Please design the shell over the battery on a worn lifting aid's back. Axes: x from the spine (left is negative), y up from the hip axis, z rearward from the flat web it stands on.

- Fixing: three posts at x = -31, y = 130, 197, 264, tops at z = 39.5, M3 from behind; two M4 screws through the web at (-85, 98) and (-122, 262).
- Frame tubes, 19 mm, lie on the web. One crosses at y = 92 + 0.185x, with a 6 mm cable along its upper side that leaves the shell outward with it; one falls outward from (-58, 373) at 47 degrees. A 16 mm upright stands at x = -31.
- Cables cross at y = 114, z = 19, in an opening 18 wide and 28 high.
- Battery: x -65 to -149, y 112 to 229, z to 37. Its hatch needs a window x -55 to -153, y 105 to 236, whose ends hold two latches at x = -141, with the hatch's face at z = 45.
- A warning strip 8 × 94, at x = -165.5.

Keep x beyond -18 and z under 52. Expect knocks. 200 yearly.

This is a large visible shell with many openings and bosses, and it takes knocks. Moulding in PC-ABS makes all of that in one shot, and repeat orders at 200 a year can carry the tool. The wall is 2.5 mm, with 1.5 degrees of draft.

The back is crowned to 50 mm, on a 480 mm radius across. At the latches, x = -141, the crown has fallen to 39 mm, too low for the battery and the latches. A raised block with a flat top at z = 45 restores the height round the outer part of the window, and the latches catch under its edges. Beside it a 33 mm step carries the warning strip. It meets the block in a 1.25 mm radius.

Tubes and cables enter by round-topped notches open toward the web, with sides leaning 4 degrees, so the mould's halves shut on them without slides. The rear screws sit in wells with floors at the posts' tops. The front screws enter brass inserts in two bosses.

The part in FreeCAD (millimetres):

```python
"""Left cover."""

import math
import FreeCAD as App
import Part
from FreeCAD import Vector

LOOSE = {3: 3.6, 4: 4.8}  # clearance holes, coarse series of ISO 273, where a screw meets the welded frame
TUBE = 19.05
FRAME_X = 178  # planes of the tubes beside the hips
HOOP_APEX = 92
HOOP_CORNER = 59
HOOP_SLOPE = math.degrees(math.atan2(HOOP_APEX - HOOP_CORNER, FRAME_X))
SIDE_TOP = (58, 373)
SIDE_SLOPE = 47
RAIL = 15.875
RAIL_X = 31
COVER_SCREW_Z = (130, 197, 264)
SKIN = 2.5  # wall of the mouldings
DRAFT, SHUT_OFF = 1.5, 4  # lean of walls, and of the notches where the halves of the mould meet
WELL = 7
WELL_WALL = 1.6
CROWN_X, CROWN_H, CROWN_R = 40, 50, 480
CROWN_PROFILE = [(40, 25, 0), (90, 50, 40), (268, 50, 240), (340, 32, 0)]  # y, z, corner radius
COVER_EDGE = 4.5
COVER_INNER = [(102.5, 58, 7), (19.5, 74, 7), (19.5, 267, 7), (123, 324, 7), (152, 292, 7), (134, 274, 4)]  # x, y, corner radius
COVER_OUTER = [(152, 255, 30), (157, 225, 60), (157, 93, 9), (106, 92, 8)]
COVER_WELL_Z = 42
COVER_BOSS, COVER_BOSSES = 9, [(85, 98), (122, 262)]  # screwed from the front
TUBE_ROOM, CABLE_ROOM = 0.7, 7
CROSSING = (114, 18, 28)
BAY, BAY_H, BAY_EDGE = (119, 160, 89, 246), 45, 4  # raised block for the latches: x from, x to, y from, y to
STEP, STEP_H, STEP_EDGE, STEP_ROOT = (148, 175, 109, 227), 33, 3, SKIN / 2  # the step runs into the block in a radius
HATCH = (55, 153, 105, 236)


def polar(radius, angle):
    return Vector(radius * math.cos(math.radians(angle)), radius * math.sin(math.radians(angle)), 0)


def outline(corners, by=0):
    """A polygon of (x, y, corner radius), less by all round."""
    area = sum(a[0] * b[1] - b[0] * a[1] for a, b in zip(corners, [*corners[1:], corners[0]]))
    if area < 0:
        corners = corners[::-1]
    points = [Vector(x, y, 0) for x, y, radius in corners]
    starts, ends, arcs = [], [], []
    for i, point in enumerate(points):
        a = (point - points[i - 1]).normalize()
        b = (points(i + 1) if callable(points) else points[(i + 1) % len(points)]) - point
        b.normalize()
        normals = Vector(-a.y - b.y, a.x + b.x, 0)
        corner = point + normals * (by / (1 + a.dot(b)))
        radius = corners[i][2]
        if radius:
            radius += -by if a.cross(b).z > 0 else by
            half = a.getAngle(b) / 2
            start = corner - a * (radius * math.tan(half))
            end = corner + b * (radius * math.tan(half))
            middle = corner + (b - a).normalize() * (radius * (1 / math.cos(half) - 1))
            arcs.append(Part.Arc(start, middle, end).toShape())
        else:
            start = end = corner
            arcs.append(None)
        starts.append(start)
        ends.append(end)
    edges = []
    for i, arc in enumerate(arcs):
        if arc:
            edges.append(arc)
        edges.append(Part.LineSegment(ends[i], starts[(i + 1) % len(starts)]).toShape())
    return Part.Wire(edges)


def oblong(size, radius, at=(0, 0)):
    return [(at[0] + i * size[0] / 2, at[1] + j * size[1] / 2, radius) for i, j in ((-1, -1), (1, -1), (1, 1), (-1, 1))]


def taper(d, z0, z1, degrees, at=(0, 0)):
    """A drafted round that is d across at z0, and grows by that angle toward z1."""
    return Part.makeCone(d / 2, d / 2 + (z1 - z0) * math.tan(math.radians(degrees)), z1 - z0, Vector(*at, z0))


def pad(corners, wall, height, edge=0):
    """A drafted block on an outline less wall that holds at the foot, with a rounded edge at the top."""
    foot = outline(corners, wall)
    top = outline(corners, wall + height * math.tan(math.radians(DRAFT)))
    top.translate(Vector(0, 0, height))
    block = Part.makeLoft([foot, top], True, True)
    if edge > 0:
        block = block.makeFillet(edge, [e for e in block.Edges if e.CenterOfMass.z > height - 0.01])
    return block


def arch(place, width, top, length):
    """A round-topped notch that is open downward, drawn in place and reaching length both ways."""
    centre, lean = top - width / 2, math.radians(SHUT_OFF)
    x, y = width / 2 * math.cos(lean), centre + width / 2 * math.sin(lean)
    foot = x + (y + 2) * math.tan(lean)
    left, right = Vector(-x, y, -length), Vector(x, y, -length)
    sides = Part.makePolygon([left, Vector(-foot, -2, -length), Vector(foot, -2, -length), right])
    roof = Part.Arc(right, Vector(0, top, -length), left).toShape()
    notch = Part.Face(Part.Wire([*sides.Edges, roof])).extrude(Vector(0, 0, 2 * length))
    notch.Placement = place
    return notch


def upright(x, y, angle):
    """The plane through (x, y) that faces that angle and has z as its y."""
    return App.Placement(Vector(x, y, 0), App.Rotation(Vector(0, 0, 1), angle) * App.Rotation(Vector(1, 1, 1), 120))


def crown(wall):
    corners = [(CROWN_PROFILE[0][0], -2 * CROWN_H, 0), *CROWN_PROFILE, (CROWN_PROFILE[-1][0], -2 * CROWN_H, 0)]
    profile = Part.Face(outline(corners, wall))
    profile.Placement = upright(-CROWN_X, 0, 0)
    centre, axis = Vector(-CROWN_X, 0, CROWN_H - CROWN_R), Vector(0, 1, 0)
    profile.rotate(centre, axis, -20)
    return profile.revolve(centre, axis, 40)


def left_block(limits, height, edge, wall):
    x0, x1, y0, y1 = limits
    return pad(oblong((x1 - x0, y1 - y0), edge + 3, (-(x0 + x1) / 2, (y0 + y1) / 2)), wall, height - wall, edge - wall)


def latch_bay(wall):
    bay = left_block(BAY, BAY_H, BAY_EDGE, wall).fuse(left_block(STEP, STEP_H, STEP_EDGE, wall)).removeSplitter()
    root = []
    for e in bay.Edges:
        c = e.CenterOfMass
        if abs(c.x + BAY[1] - wall) < 1 and 1 < c.z < STEP_H + 1 and STEP[2] - 1 < c.y < STEP[3] + 1:
            root.append(e)
    return bay.makeFillet(STEP_ROOT + wall, root)


def cover_body(wall=0):
    body = pad([(-x, y, r) for x, y, r in COVER_INNER + COVER_OUTER], wall, CROWN_H + 2)
    body = body.common(crown(wall))
    # the upper edges of the walls, which are the faces that reach the foot
    walls = [f for f in body.Faces if min(v.Z for v in f.Vertexes) < 1]
    rim = [e for f in walls for e in f.Edges if min(v.Z for v in e.Vertexes) > 1]
    body = body.makeFillet(COVER_EDGE - wall, rim)
    return body.fuse(latch_bay(wall)).removeSplitter()


def crown_height(x):
    return CROWN_H - CROWN_R + math.sqrt(CROWN_R ** 2 - (x - CROWN_X) ** 2)


def hoop_height(x):
    return HOOP_APEX - x * math.tan(math.radians(HOOP_SLOPE))


def cover_ways():
    """Plane, width, top and reach of the notches for the hoop (the tube that crosses) with its cable, the side tube (the one that falls outward), the rail (the upright), and the cables that cross the spine."""
    wide, high = TUBE + 2 * TUBE_ROOM, TUBE + TUBE_ROOM
    facing = lambda x, y, angle: upright(-x, y, 180 - angle)
    on_side_tube = Vector(*SIDE_TOP, 0) + polar(107, -SIDE_SLOPE)
    inner, tab = COVER_INNER[1][0], COVER_INNER[0][0]
    return [(facing(inner, hoop_height(inner), -HOOP_SLOPE), wide, high, 6),
            (facing(tab + 4, hoop_height(tab + 4) + CABLE_ROOM / 2, -HOOP_SLOPE), wide + CABLE_ROOM, high + CABLE_ROOM / 2, 11),
            (facing(on_side_tube.x, on_side_tube.y, -SIDE_SLOPE), wide, high, 36),
            (facing(BAY[1] + 4, BAY[3], -65), wide, high / 2, 14),
            (facing(RAIL_X + 1, COVER_INNER[2][1] + 4, 90), RAIL + 2 * TUBE_ROOM + 2, high - 1, 14),
            (facing(inner, CROSSING[0], 0), *CROSSING[1:], 6)]


def cover_wells():
    return [taper(WELL, COVER_WELL_Z, CROWN_H + 1, DRAFT, (-RAIL_X, y)) for y in COVER_SCREW_Z]


def hatch_window():
    """The hatch's outline, from under the wall up."""
    x0, x1, y0, y1 = HATCH
    z0, z1 = BAY_H - 2 * SKIN - 1, CROWN_H + 2
    window = Part.Face(outline(oblong((x1 - x0, y1 - y0), 1.5, (-(x0 + x1) / 2, (y0 + y1) / 2))))
    return window.extrude(Vector(0, 0, z1 - z0)).translated(Vector(0, 0, z0))


INSERT, INSERT_L = 5, 6  # brass insert M4

cover = cover_body().cut(cover_body(SKIN))
cover = cover.fuse([taper(WELL + 2 * WELL_WALL, COVER_WELL_Z - SKIN, CROWN_H - SKIN + 0.8, DRAFT, (-RAIL_X, y)) for y in COVER_SCREW_Z])
for x, y in COVER_BOSSES:
    at = (-x, y)
    cover = cover.fuse(taper(COVER_BOSS, 0, crown_height(x) - SKIN + 1, 0.6, at).common(crown(SKIN / 2)))
    cover = cover.cut(Part.makeCylinder(INSERT / 2, INSERT_L + 1, Vector(*at, 0)))
    cover = cover.cut(taper(INSERT - 0.2, INSERT_L, crown_height(x) - 2 * SKIN, -0.6, at))
cover = cover.cut([arch(*notch) for notch in cover_ways()] + cover_wells())
cover = cover.cut([Part.makeCylinder(LOOSE[3] / 2, 3 * SKIN, Vector(-RAIL_X, y, COVER_WELL_Z - 1.5 * SKIN)) for y in COVER_SCREW_Z])
cover = cover.cut(hatch_window())

result = cover.removeSplitter()
Part.show(result)
```
